The gripper of a microplate stacker hangs from a carriage that slides along the arm, 500 a year; x counts right from the gripped plate's centre, y back from the unit's front and z up from the bench. It runs on two 8 mm rods at y 41, z 181 and y 140, z 176, in ball bushes 15 x 24 mm, and is driven by a nut at y 131.5, z 196 (barrel 10.2 mm, two M3 screws 16 mm apart vertically). At x 48 it holds a motor 28 mm square and 20 mm high at y 96 (22 mm pilot, M2.5 on a 23 mm square) and bushes 12 x 19 mm at y 74 and 118, all above the raised gripper's top at z 154; an M5 sensor looks down at x 37.5, y 115.5, a cable bracket takes M3 at y 58, z 178.5 and 186.5, beams stand at y 27 and 151, and the load is 5 N at x 0.

Four bush seats in two directions must stay true to each other, so the carriage is one piece, milled from 6061-T6 plate in three set-ups. Each pair of seats is reamed in one of them.

The slab is 30 mm thick, from x 33 to 63. That holds the 24 mm bushes and the 28 mm motor. The profile, y 28 to 150, follows the seats and leaves 1 mm to each beam.

A pocket 29 mm wide and 20 mm high takes the motor under a 5 mm roof, with its screws from above. The gripper can then rise right to the underside. The walls between pocket and vertical bushes are 1.5 mm, enough because the bushes are bonded in seats 0.03 mm over size and not pressed.

The load's moment is 5 x 48 = 240 N mm, less than 10 N at either end of each rod's bush.

Only the top 8 mm of the sensor's hole is threaded. The nut's and bracket's M3 threads are 8 mm deep, and the profile's inside corners have a radius of 4.5 mm.

The model, in CadQuery:

```python
"""Carriage."""

import cadquery as cq

BOND = 0.03
SHEET = 1.5  # thickness of the cable bracket
NUT_FLANGE, NUT_BORE, PILOT = 3.5, 10.4, 22.5  # Tr8 nut; hole for the 28 mm motor's pilot
BUSH_8, BUSH_6 = 15, 12  # outsides of ball bushes
SENSOR = 5
SENSOR_HOLD = 8
BEAM_Y = (27, 151)
ARM_RODS, X_SCREW = [(41, 181), (140, 176)], (131.5, 196)
SLAB_X, HEAD_Z1, ROOF_Z = (33, 63), 154, (174, 179)
DROP_X = 48
DROP_Y = 96
DROP_RODS = (74, 118)
MOTOR_ROOM = 29
DROP_SENSOR = (37.5, 115.5)
PITCH = {3: 0.5}
CLEARANCE = {2.5: 2.9, 5: 5.5}


def tap(points, x, d, length, past=3):
    """Threads for these screws, so many pitches past their tips."""
    return cq.Workplane("YZ", origin=(x, 0, 0)).pushPoints(points).circle(d / 2).extrude(length + past * PITCH[d])


y0, y1, roof, r = BEAM_Y[0] + 1, BEAM_Y[1] - 1, ROOF_Z[1], 4.5
width = SLAB_X[1] - SLAB_X[0]
outline = [(y0, 170), (64, 170), (64, HEAD_Z1), (128, HEAD_Z1), (128, 165), (y1, 165), (y1, 208), (124.5, 208), (124.5, roof), (66, roof), (66, 191), (y0, 191)]

side = cq.Workplane("YZ", origin=(SLAB_X[0], 0, 0))
under = cq.Workplane("XY", origin=(0, 0, HEAD_Z1))
top = cq.Workplane("XY", origin=(0, 0, roof))

slab = side.polyline(outline).close().extrude(width)
for y, z in [(64, 170), (128, 165), (124.5, roof), (66, roof)]:
    slab = slab.edges(cq.selectors.NearestToPointSelector((sum(SLAB_X) / 2, y, z))).fillet(r)

slab = (
    slab
    .cut(under.center(sum(SLAB_X) / 2, DROP_Y).rect(width, MOTOR_ROOM).extrude(ROOF_Z[0] - HEAD_Z1))
    .cut(side.pushPoints(ARM_RODS).circle((BUSH_8 + BOND) / 2).extrude(width))
    .cut(under.pushPoints([(DROP_X, y) for y in DROP_RODS]).circle((BUSH_6 + BOND) / 2).extrude(32))
    .cut(top.pushPoints([(DROP_X, DROP_Y)]).circle(PILOT / 2).extrude(-6))
    .cut(side.pushPoints([X_SCREW]).circle(NUT_BORE / 2).extrude(width))
    .cut(top.pushPoints([DROP_SENSOR]).circle(SENSOR / 2).extrude(-SENSOR_HOLD))
    .cut(under.pushPoints([DROP_SENSOR]).circle(CLEARANCE[SENSOR] / 2).extrude(roof - HEAD_Z1 - SENSOR_HOLD))
    # Drop motor screw
    .cut(top.center(DROP_X, DROP_Y).rarray(23, 23, 2, 2).circle(CLEARANCE[2.5] / 2).extrude(-8))
    # Arm nut screw
    .cut(tap([(X_SCREW[0], X_SCREW[1] + i * 8) for i in (-1, 1)], SLAB_X[0] - NUT_FLANGE, 3, 10))
    # Cable bracket screw
    .cut(tap([(58, z) for z in (178.5, 186.5)], SLAB_X[0] - SHEET, 3, 8))
)

result = slab
```
